Under a shoulder swivel on a worn support, a needle thrust bearing of 12 × 26 × 4 mm needs something to run against from below. The datum is the lower end of the swivel's journal sleeve, 12 mm outside and 8.1 mm inside. The axle within ends 0.4 mm higher and has an M5 thread in its foot. The bearing surrounds the sleeve and rests on the part at datum level, and the underside of a fixed plate lies 4.35 mm above. The part turns with the sleeve through 150 degrees and must clear that plate. A push on the arm loads one side of the bearing with 1.3 kN, at 9.5 mm radius. Plaster dust falls here, and the wearer's padded shoulder is just below, so nothing may stick out. The yearly need is 2,000.

This is a round piece with a flat bearing face, so it is turned from bar, skirt first, and countersunk in a second chucking.

The floor is 3.5 mm thick. One M5 countersunk screw pulls it against the journal sleeve, and its head lies flush toward the shoulder. Since the axle is 0.4 mm short, the screw clamps the sleeve and not the axle.

The 1.3 kN acts 3.5 mm outside the sleeve's edge. Spread over about 15 mm of width, that bends the floor with 4.6 N m / 31 mm³, or about 150 MPa. 7075-T6 carries it at little weight.

A skirt of 29 mm outside and 26.5 mm inside rises 3.5 mm round the bearing. It keeps most of the dust off the needles and still clears the fixed plate by 0.85 mm. It is a shield, not a seal. Black anodising protects it from sweat.

The part in OpenSCAD (millimetres):

```openscad
// Swivel cap, drawn upside down: z = 0 is the bearing face, at the journal sleeve's lower end, and z points down to the shoulder.

$fn = 96;

SCREW_HEAD = 11.2;
CLEARANCE = 5.5;
SUNK = 0.1;  // a head's depth under its face
LEAD_IN = 0.4;
THRUST_ROOM = 26.5;
CAP_T = 3.5;
SWIVEL_CAP_D = 29;
SWIVEL_SKIRT = 3.5;

head = SCREW_HEAD / 2 + SUNK;
hole = CLEARANCE / 2;
d = SWIVEL_CAP_D;
skirt = SWIVEL_SKIRT;

rotate_extrude()
    polygon([
        [hole, 0],
        [THRUST_ROOM / 2, 0],
        [THRUST_ROOM / 2, -skirt],
        [d / 2, -skirt],
        [d / 2, CAP_T - LEAD_IN],
        [d / 2 - LEAD_IN, CAP_T],
        [head, CAP_T],
        [hole, CAP_T + hole - head]
    ]);
```
